This part is the crossing point of two slides in a take-out robot: it rides along a beam and guides a sliding arm above it, at right angles. Datum: the top faces of the lower guide blocks, under the arm's middle; x along the beam, y along the arm.

- Lower rails at y = ±49 mm, upper rails at x = ±42 mm. Two blocks on each, 44 mm wide and 77.5 mm long, with four M5 threads on 36 (along) x 32 mm.
- Two belt idlers, 60 mm across and 34 mm wide, centred on y = 0, with axes at x = 88 and 164 mm, 13 mm above the datum. Their 12 mm shoulder screws have 18 mm heads and go in from the front.
- The arm should run as low as possible. It weighs 67 kg loaded and tips forward with 400 N m.
- A drive frame stands on top, at the idlers' end.
- The part itself is moved at 9 m/s².

Keeping the arm low means sinking the idlers into the plate instead of standing them on it. A window of 148 x 38 mm takes both, and their screws reach it through 19 mm holes from the front edge. Those holes set the thickness: at 29 mm, 4.5 mm remains above them and 3.5 mm over the lower block seats.

Eight blocks must stand square to each other, so I mill their seats, 2 mm deep and 44.1 mm wide. The shoulders align the blocks, and the fitter only tightens screws. The upper blocks stand 140 mm apart, and with their own length take up the plate's full 220 mm. That turns 400 N m into about 1.4 kN per block. The lower ones are 256 mm apart along the beam, but only the 98 mm between their rails resists this tipping, so they carry more: about 2 kN per block.

Block screws sit in deep counterbores, which leave 11 mm under their heads. In 6061-T6 the plate weighs about 6 kg; steel would be near 18 kg, all of it accelerated. Two milling set-ups make its faces, and the edge holes are drilled on the same machine.

The part in FreeCAD (millimetres):

```python
"""Carriage plate. z = 0 is its underside, 2 mm below the brief's datum, as the lower blocks are let 2 mm into it."""

import FreeCAD as App
import Part
from FreeCAD import Vector

X, Y, Z = Vector(1, 0, 0), Vector(0, 1, 0), Vector(0, 0, 1)
BOTH = (1, -1)
PITCH = {3: 0.5, 4: 0.7, 5: 0.8, 6: 1, 8: 1.25, 10: 1.5, 12: 1.75, 16: 2}
CORE = {3: 2.5, 4: 3.3, 5: 4.2, 6: 5, 8: 6.8, 10: 8.5, 12: 10.2}
CLEAR = {3: 3.4, 4: 4.5, 5: 5.5, 6: 6.6, 8: 9, 10: 11, 12: 13.5, 16: 17.5}
SINK = {3: 6.5, 5: 9.5, 6: 11, 8: 15, 10: 18}
LEAD_IN = 0.5
FACING = 1  # milled off the faces of the welded stand that carries the beam
PED_TOP = 643
TOP_T = 20 - FACING
BEARER_H = 90
BEARER_FACED = BEARER_H - 2 * FACING
BEARER_Z = PED_TOP + TOP_T + BEARER_FACED / 2
PROFILE_H = 160
SEAT_DEPTH = 1  # how deep the lower rails lie in the beam
BEAM_Z = BEARER_Z + BEARER_FACED / 2 + PROFILE_H / 2
BEAM_TOP = BEAM_Z + PROFILE_H / 2
GUIDE_H = 30
BLOCK_HOLES = [(a * 18, b * 16) for a in BOTH for b in BOTH]
BLOCK_SEAT = 2
BLOCK_SEAT_W = 44.1
BLOCK_SEAT_L = 94
TRAVERSE_GAUGE, KICK_GAUGE = 49, 42  # from the profile's middle to each rail; the belt's clamps pass between the traverse blocks
BELT_BAND = 2
BELT_LIFT = 10
IDLER_D = 60
IDLER_W = 34
IDLER_SPAN = 76
WASHER_T = 2
PIN_SEAT_D, PIN_SEAT, PIN_THREAD = 12.02, 5, 22  # for a shoulder screw to ISO 7379, 12 x M10
IDLER_H = BELT_LIFT + BELT_BAND + IDLER_D / 2
DRIVE_FACE, PLATE_T = IDLER_W / 2 + WASHER_T, 20  # from the belt's middle to the plate that carries the drive
CAR_Z = BEAM_TOP - SEAT_DEPTH + GUIDE_H - BLOCK_SEAT
CAR_X, CAR_Y, CAR_T = (-160, 252), (-108, 112), 29
CAR_BLOCKS = [(x, b * TRAVERSE_GAUGE) for x in (-92, 164) for b in BOTH]
KICK_BLOCKS = [(a * KICK_GAUGE, y) for a in BOTH for y in (68, -72)]
TRAVERSE_DRIVE_X = 126
WINDOW_L, PIN_ACCESS = IDLER_SPAN + IDLER_D + 12, 19
AXLE_Z = BEAM_TOP + IDLER_H - CAR_Z
SPARE_THREAD = (-77, 23)  # M5 in the carriage's front edge
BUFFER_Z = 18
WALL_SCREWS = [(x, -DRIVE_FACE - PLATE_T / 2) for x in (108, 236)]
POST_SCREWS = [(CAR_X[1] - PLATE_T / 2, y) for y in (14, 95)]
BAR_SCREWS = [(0, y) for y in (-70, 70)]
KTRAY_SCREWS = [(x, y) for x in (-142, -120) for y in (92, -90)]
BRACKET_SCREWS, CLIP_SCREWS = ([(x, CAR_T / 2) for x in places] for places in ((0, 100, 215), (-42, 150)))


def on_y(y, pairs):
    return [(x, y, z) for x, z in pairs]


def on_z(z, pairs):
    return [(x, y, z) for x, y in pairs]


def about(centre, pairs):
    return [(centre[0] + a, centre[1] + b) for a, b in pairs]


def pair(middle, span):
    return (middle - span / 2, middle + span / 2)


def block(x, y, z, radius=0):
    """A box between the given limits, its upright edges rounded to radius."""
    height = z[1] - z[0]
    box = Part.makeBox(x[1] - x[0], y[1] - y[0], height, Vector(x[0], y[0], z[0]))
    if radius:
        box = box.makeFillet(radius, [e for e in box.Edges if e.BoundBox.ZLength > height / 2])
    return box


def holes(body, points, out, d, depth, lead_in=False):
    """Holes into the face that looks along out."""
    body = body.cut([Part.makeCylinder(d / 2, depth, Vector(*p), -out) for p in points])
    if lead_in:
        body = body.cut([Part.makeCone(d / 2 + LEAD_IN, d / 2, LEAD_IN, Vector(*p), -out) for p in points])
    return body


def sunk(body, points, out, m, depth, sink):
    """Counterbored clearance holes for socket screws."""
    body = holes(body, points, out, CLEAR[m], depth)
    return holes(body, points, out, SINK[m], sink)


def tapped(body, points, out, m, depth):
    """Blind threads, drilled three pitches deeper."""
    body = holes(body, points, out, m, depth)
    return holes(body, points, out, CORE[m], depth + 3 * PITCH[m])


def pin_seats(body, points, out):
    """A reamed seat and the thread for a shoulder screw to ISO 7379, 12 x M10."""
    body = tapped(body, points, out, 10, PIN_THREAD)
    return holes(body, points, out, PIN_SEAT_D, PIN_SEAT, lead_in=True)


CAR_BLOCK_SCREWS = [p for c in CAR_BLOCKS for p in about(c, BLOCK_HOLES)]
KICK_BLOCK_SCREWS = [p for c in KICK_BLOCKS for p in about(c, [(b, a) for a, b in BLOCK_HOLES])]
BLOCK_GRIP, WALL_GRIP = 11, 15  # under the heads of M5 x 16 and M8 x 30


def block_seat(centre):
    return block(pair(centre[0], BLOCK_SEAT_L), pair(centre[1], BLOCK_SEAT_W), (0, BLOCK_SEAT), 6.5)


def idler_window():
    return block(pair(TRAVERSE_DRIVE_X, WINDOW_L), pair(0, 2 * DRIVE_FACE), (0, CAR_T), 6.5)


idlers = [(x, AXLE_Z) for x in pair(TRAVERSE_DRIVE_X, IDLER_SPAN)]
part = block(CAR_X, CAR_Y, (0, CAR_T), 4)
part = part.cut(idler_window())
for centre in CAR_BLOCKS:
    part = part.cut(block_seat(centre))
for a in BOTH:
    part = part.cut(block(pair(a * KICK_GAUGE, BLOCK_SEAT_W), CAR_Y, (CAR_T - BLOCK_SEAT, CAR_T)))
part = sunk(part, on_z(CAR_T, CAR_BLOCK_SCREWS), Z, 5, CAR_T, CAR_T - BLOCK_SEAT - BLOCK_GRIP)
part = sunk(part, on_z(0, KICK_BLOCK_SCREWS), -Z, 5, CAR_T, CAR_T - BLOCK_SEAT - BLOCK_GRIP)
part = sunk(part, on_z(0, WALL_SCREWS + POST_SCREWS), -Z, 8, CAR_T, CAR_T - WALL_GRIP)
part = tapped(part, on_z(CAR_T, BAR_SCREWS), Z, 8, 17)
part = tapped(part, on_z(CAR_T, KTRAY_SCREWS), Z, 5, 10)
part = tapped(part, on_y(CAR_Y[0], BRACKET_SCREWS + CLIP_SCREWS), -Y, 5, 10)
part = tapped(part, on_y(CAR_Y[1], [SPARE_THREAD]), Y, 5, 10)
part = holes(part, on_y(CAR_Y[1], idlers), Y, PIN_ACCESS, CAR_Y[1])
part = pin_seats(part, on_y(-DRIVE_FACE, idlers), Y)
for p in on_y(-DRIVE_FACE - PIN_SEAT, idlers):  # these seats end in the drill's point
    part = part.cut(Part.makeCone(PIN_SEAT_D / 2, 5, 0.6, Vector(*p), -Y))
for x, out in zip(CAR_X, (-X, X)):
    part = tapped(part, [(x, 0, BUFFER_Z)], out, 8, 18)

result = part.removeSplitter()
Part.show(result)
```
